This link stops an outdoor cabinet door at 100 degrees and keeps it there in the wind until somebody lifts the link by hand. Positions are from the hinge's axis with the door shut: first the distance into the cabinet, then the distance along the door (mm).
- Pivot on the cabinet: 71, 117.
- Pivot on the door: 71, 304. It swings with the door.
- Both pivots are upright screws with a shoulder 8 across and 6 high under a 13 mm head. Each stands on a boss 13 across, which rises 2.5 above the plate round it.
- A sill's lip, 2 lower than the tops of the bosses, lies in the link's way.
- The door weighs about 45 kg and is moved by hand.
- Rain, -30 to 40 °C.
- Make 600 a year.

The pivots are 187 mm apart with the door shut and 395.5 mm apart at 100 degrees. So the link turns on a hole at the cabinet and slides on the door's screw in a slot, whose far end is the stop.

To hold the door, the underside has a pocket at that end, 14 mm across and 2.5 mm deep. On the way out the link rides on the boss. At full opening the pocket drops over it, and the door can't close until the link is lifted.

It is cut by laser from 5 mm S235, and the pocket is milled. Under a 6 mm shoulder that thickness leaves 1 mm of play, so the link can tilt and drop. I plate it with zinc, as paint would be scraped off in the slot.

Hole and slot are 8.2 mm wide. The link widens from 22 mm at the cabinet to 32 mm at the pocket, which leaves 9 mm of full thickness on each side of it.

CAD program (CadQuery, mm):

```python
"""Door stay.

The origin is on the cabinet's pivot, at the link's underside, and x runs along the link toward the door's screw.
The places of hinge and pivots below are from the middle of the cabinet, not from the hinge.
"""

from math import acos, atan2, cos, degrees, dist, radians, sin
import cadquery as cq

HALF = 1016  # half the footprint, both ways
WALL_DEPTH = 59
INSIDE_Y = HALF - WALL_DEPTH
DOOR_SWING = 100
HINGE = (1006, 1004)
LATCH_T = 5
STAY_TAB_L, STAY_BOSS, STAY_DROP = 70, 13, 2.5
STAY_FRAME = (935, INSIDE_Y - STAY_TAB_L)
STAY_DOOR = (935, 700)


def polar(start, length, angle):
    return start[0] + length * cos(radians(angle)), start[1] + length * sin(radians(angle))


def heading(start, end):
    return degrees(atan2(end[1] - start[1], end[0] - start[0]))


def swung(point, about, angle):
    return polar(about, dist(about, point), heading(about, point) + angle)


O = (0, 0)
STAY_REACH = dist(STAY_FRAME, swung(STAY_DOOR, HINGE, DOOR_SWING))

END = (STAY_REACH, 0)
R_PIVOT, R_END = 11, 16
LEAN = degrees(acos((R_PIVOT - R_END) / STAY_REACH))
SLOT_D = 8.2
SLOT_START, SLOT_END = dist(STAY_FRAME, STAY_DOOR) - 4, STAY_REACH - 0.1

result = (
    cq.Workplane("XY")
    .moveTo(*polar(O, R_PIVOT, -LEAN))
    .lineTo(*polar(END, R_END, -LEAN))
    .threePointArc((STAY_REACH + R_END, 0), polar(END, R_END, LEAN))
    .lineTo(*polar(O, R_PIVOT, LEAN))
    .threePointArc((-R_PIVOT, 0), polar(O, R_PIVOT, -LEAN))
    .close()
    .moveTo((SLOT_START + SLOT_END) / 2, 0)
    .slot2D(SLOT_END - SLOT_START + SLOT_D, SLOT_D)
    .moveTo(0, 0)
    .circle(4.1)
    .extrude(LATCH_T)
    # drops over the tab's boss and holds the door against the wind, until it is lifted
    .moveTo(STAY_REACH, 0)
    .circle((STAY_BOSS + 1) / 2)
    .cutBlind(STAY_DROP)
)
```
